- Removable rear door of an underwater hull, 10 m deep; carries every cable entry and the electronics tray. Two a year.
- Datum: the tube's rear face and axis; x right, y up, mm.
- Tube: 114.3 outside; bore 104.5 to 11 deep, tapering to 103 at 19, then 103 to 40. Radial M4 screws at 6 deep, at 90°, 210° and 330°. Outside keyway at the bottom for a 4 mm pin.
- O-rings: two, 97 x 3.5.
- Five M10 cable penetrators, shanks 30 long: (±12, 29), (±28, 14), (0, -31).
- Hand-twisted fittings, M10, hexagon 16, shanks 24 long, nuts 4 thick: (0, 10), (±23, -22).
- Depth sensor, M10 x 24: (0, -10).
- Tray bracket: two M4 screws at (±16, -6), 16 ahead of the datum.
- Inside pressure up to 0.2 bar. It must come out without prying.

Water pushes the door in with about 820 N, so a flange resting on the tube's end takes the load and the three screws hold only the inside pressure. It is turned from a PVC blank, then drilled and pocketed.

The plate is 24 mm thick. Twisted fittings sit in pockets 5 mm deep and 16.2 mm wide, whose flanks take the torque; the 19 mm left leaves 5 mm of shank for a 4 mm nut. The depth sensor, which nobody turns, gets a tapped hole.

The spigot is 102.8 mm across and 36 mm long. Grooves of 97.1 mm squeeze the O-rings by 0.55 mm, or 16%. Its 88 mm hollow clears nuts and bracket.

The flange, 126 mm, stands nearly 6 mm beyond the tube as a grip. Two tapped M4 holes over the tube's wall let the closure's own screws start it moving, and the grip draws it out. The bracket's holes are blind, 12 mm deep, so they open no leak path.

The part in FreeCAD (millimetres):

```python
"""Rear closure."""

import math

import FreeCAD as App
import Part
from FreeCAD import Vector

HULL_D = 114.3
SEAL_BORE = 103
MOUTH_BORE = 104.5
CLOSURE_D, CLOSURE_FLANGE, CLOSURE_PLATE, CLOSURE_SPIGOT, CLOSURE_HOLLOW_D = 126, 8, 24, 36, 88  # the flange stands out as a grip
CLOSURE_PLAY, CLOSURE_STEP_L, CLOSURE_LEAD = 0.2, 10, 1
JACK_HOLES = [(side * (HULL_D + MOUTH_BORE) / 4, 0) for side in (-1, 1)]  # two closure screws, run in here, push the closure off the tube's end
KEY_HOLE = 3.94
KEY_AT = (0, -HULL_D / 2)
GROOVE_D, GROOVE_W, GROOVE_STARTS = 97.1, 4.8, (19.5, 27)
RETAINER_AT, RETAINER_ANGLES, RETAINER_DEPTH = 6, (90, 210, 330), 12
PUMP_PORT, LAMP_PORT, HEAVE_PORT = (12, 29), (28, 14), (0, -31)
MOTOR_PORTS = [(-PUMP_PORT[0], PUMP_PORT[1]), PUMP_PORT, HEAVE_PORT]
LAMP_PORTS = [(-LAMP_PORT[0], LAMP_PORT[1]), LAMP_PORT]
TETHER_PORT, SWITCH_PORT, VENT_PORT, SENSOR_PORT = (0, 10), (-23, -22), (23, -22), (0, -10)
KEYED_PORTS, LEAD_PORTS = [TETHER_PORT, SWITCH_PORT, VENT_PORT], MOTOR_PORTS + LAMP_PORTS
PORT_THREAD = 10
PORT_HOLE = 10.2
PORT_FLATS = 16
POCKET_L, POCKET_W, POCKET_R, POCKET_DEPTH = 19.5, PORT_FLATS + 0.2, 4, 5
EDGE = 0.5
BRACKET_H = 12
BRACKET_BOLT_X = 16
BRACKET_HOLE_DEPTH = 12


def turned(*profile):
    """A half section (r, z), revolved about Z."""
    points = [Vector(x, 0, z) for x, z in profile]
    section = Part.Face(Part.makePolygon(points + points[:1]))
    return section.revolve(Vector(0, 0, 0), Vector(0, 0, 1), 360)


def through(at, radius):
    """A drill through the whole plate at (x, y)."""
    return Part.makeCylinder(radius, CLOSURE_PLATE + 2, Vector(at[0], at[1], -CLOSURE_FLANGE - 1))


r, step, spigot, hollow = CLOSURE_D / 2, (MOUTH_BORE - CLOSURE_PLAY) / 2, (SEAL_BORE - CLOSURE_PLAY) / 2, CLOSURE_HOLLOW_D / 2
floor = CLOSURE_PLATE - CLOSURE_FLANGE
closure = turned((0, -CLOSURE_FLANGE), (r - CLOSURE_LEAD, -CLOSURE_FLANGE), (r, CLOSURE_LEAD - CLOSURE_FLANGE),
                 (r, -CLOSURE_LEAD), (r - CLOSURE_LEAD, 0), (step, 0), (step, CLOSURE_STEP_L),
                 (spigot, CLOSURE_STEP_L + step - spigot), (spigot, CLOSURE_SPIGOT - CLOSURE_LEAD), (spigot - CLOSURE_LEAD, CLOSURE_SPIGOT),
                 (hollow + EDGE, CLOSURE_SPIGOT), (hollow, CLOSURE_SPIGOT - EDGE), (hollow, floor), (0, floor))
for z in GROOVE_STARTS:
    closure = closure.cut(turned((GROOVE_D / 2, z), (r, z), (r, z + GROOVE_W), (GROOVE_D / 2, z + GROOVE_W)))

pocket = Part.makeBox(POCKET_L, POCKET_W, POCKET_DEPTH, Vector(-POCKET_L / 2, -POCKET_W / 2, -CLOSURE_FLANGE))
pocket = pocket.makeFillet(POCKET_R, [e for e in pocket.Edges if e.BoundBox.ZLength > POCKET_DEPTH / 2])
for x, y in KEYED_PORTS:
    closure = closure.cut(pocket.translated(Vector(x, y, 0)))
# the pocket mouths, without the flange's own rim
mouths = [e for e in closure.Edges if abs(e.CenterOfMass.z + CLOSURE_FLANGE) < 1e-4 and e.Length < 2 * POCKET_L]
closure = closure.makeChamfer(EDGE, mouths)

holes = [through(at, PORT_HOLE / 2) for at in LEAD_PORTS + KEYED_PORTS]
holes.append(through(SENSOR_PORT, PORT_THREAD / 2))  # M10
holes += [through(at, 2) for at in JACK_HOLES]  # M4
holes.append(through(KEY_AT, KEY_HOLE / 2))
for x in (-BRACKET_BOLT_X, BRACKET_BOLT_X):
    holes.append(Part.makeCylinder(2, BRACKET_HOLE_DEPTH + 1, Vector(x, -BRACKET_H / 2, floor - BRACKET_HOLE_DEPTH)))  # M4
for a in RETAINER_ANGLES:
    out = Vector(math.cos(math.radians(a)), math.sin(math.radians(a)), 0)
    holes.append(Part.makeCylinder(2, RETAINER_DEPTH + 1, out * (step - RETAINER_DEPTH) + Vector(0, 0, RETAINER_AT), out))  # M4

result = closure.cut(holes)
Part.show(result)
```
